One rod has to serve as all six legs of a walking robot, so 300,000 are needed a year.

Measure down from the top pin. A front or rear leg has its link at 0, its fixed pivot at 40 mm, and the two pegs that carry its foot at 50 and 60. A middle leg has links at 0 and 20, the crank pin at 50, and pins that hold a spacer at 40 and 60. All of them need the building system's hole: 7 mm, with a mouth just under 8 mm wide and 1 mm deep on both faces, where snap pins lock. The leg swings between neighbours whose faces are 10.2 mm apart.

At worst one foot, 50 mm ahead of the pivot and 40 mm below it, carries the robot's 2.7 N and drags with half of that. Indoor use; children pull the pins out and push them in again.

Put both kinds of leg on one list and the holes fall at 0, 20, 40, 50 and 60 mm. A full row of seven on a 10 mm pitch covers them, and leaves no wrong end for a child to find.

The rod is ABS, 70 × 10 mm, and 9.8 thick, so it keeps 0.2 mm to each neighbour. Its ends are round about the last holes; as the leg swings, nothing reaches further than 5 mm past a pin.

Strength isn't the issue. Weight and drag bend the rod at the pivot with 2.7 × 50 + 1.35 × 40 = 189 N mm. The section through that hole has a modulus of about 100 mm³, so it sees about 2 MPa.

So I thin it for moulding. Between holes, pockets from both faces leave a 1.2 mm web and a rib down the middle. The mould parts at mid-thickness, core pins from both halves meet in the holes, and no slide is needed.

The model, in CadQuery:

```python
"""Leg rod, along x with its holes along z. The origin is the rod's middle: the top pin's hole is at x = -30, and down the leg is +x."""

import math
import cadquery as cq

PITCH = 10
GAP = 0.2  # between neighbouring layers
ROD = PITCH - GAP
ROUND_DRAFT, CORE_DRAFT = 0.9, 1.5
BORE = 7
MOUTH, MOUTH_DEPTH = 7.85, 1  # leaves the least wall that ABS fills
SOCKET_DEPTH = 4.9
LAND = 2.9  # the plain part of a hole, back from the depth that a peg reaches
TAPER = math.tan(math.radians(CORE_DRAFT))  # of the rest of a hole
WEB = 1.2
POCKET_FROM = 1.9  # the pockets between two holes begin this far off the rod's middle
PLAY = 0.1


def socket(depth=SOCKET_DEPTH):
    """The system's hole under z = 0, with its wider mouth."""
    r, land = BORE / 2, SOCKET_DEPTH - LAND
    entry = max(PLAY, (land - MOUTH_DEPTH) * TAPER)
    profile = [
        (0, -depth),
        (r, -depth),
        (r, -land),
        (r + entry, -MOUTH_DEPTH),
        (MOUTH / 2 - MOUTH_DEPTH * TAPER, -MOUTH_DEPTH),
        (MOUTH / 2, 0),
        (MOUTH / 2, PLAY),
        (0, PLAY),
    ]
    return cq.Workplane("XZ").polyline(profile).close().revolve(360, (0, 0), (0, 1))


def between_holes(z0, z1):
    """The two pockets between neighbouring holes of a rod, from z0 down to z1."""

    def side(y):
        return PITCH / 2 - math.sqrt((PITCH / 2) ** 2 - y**2), y

    def other_side(y):
        return -side(y)[0], y

    near, far = POCKET_FROM, MOUTH / 2
    middle = (near + far) / 2
    return (
        cq.Workplane(cq.Plane(origin=(0, 0, z0), xDir=(1, 0, 0), normal=(0, 0, -1)))
        .moveTo(*other_side(near))
        .lineTo(*side(near))
        .threePointArc(side(middle), side(far))
        .lineTo(*other_side(far))
        .threePointArc(other_side(middle), other_side(near))
        .close()
        .extrude(z0 - z1, taper=CORE_DRAFT)
        .mirror("XZ", union=True)
    )


holes = 7
thickness = ROD

hole = socket(thickness / 2).val()
pockets = between_holes(thickness / 2, WEB / 2).val()

sockets = (
    cq.Workplane("XY", origin=(0, 0, thickness / 2))
    .rarray(PITCH, 1, holes, 1)
    .eachpoint(lambda loc: hole.moved(loc))
)
all_pockets = (
    cq.Workplane("XY")
    .rarray(PITCH, 1, holes - 1, 1)
    .eachpoint(lambda loc: pockets.moved(loc))
)

result = (
    cq.Workplane("XY")
    .slot2D(holes * PITCH, PITCH)
    .extrude(thickness / 2, taper=ROUND_DRAFT)
    .cut(sockets)
    .cut(all_pockets)
    .mirror("XY", union=True)
)
```
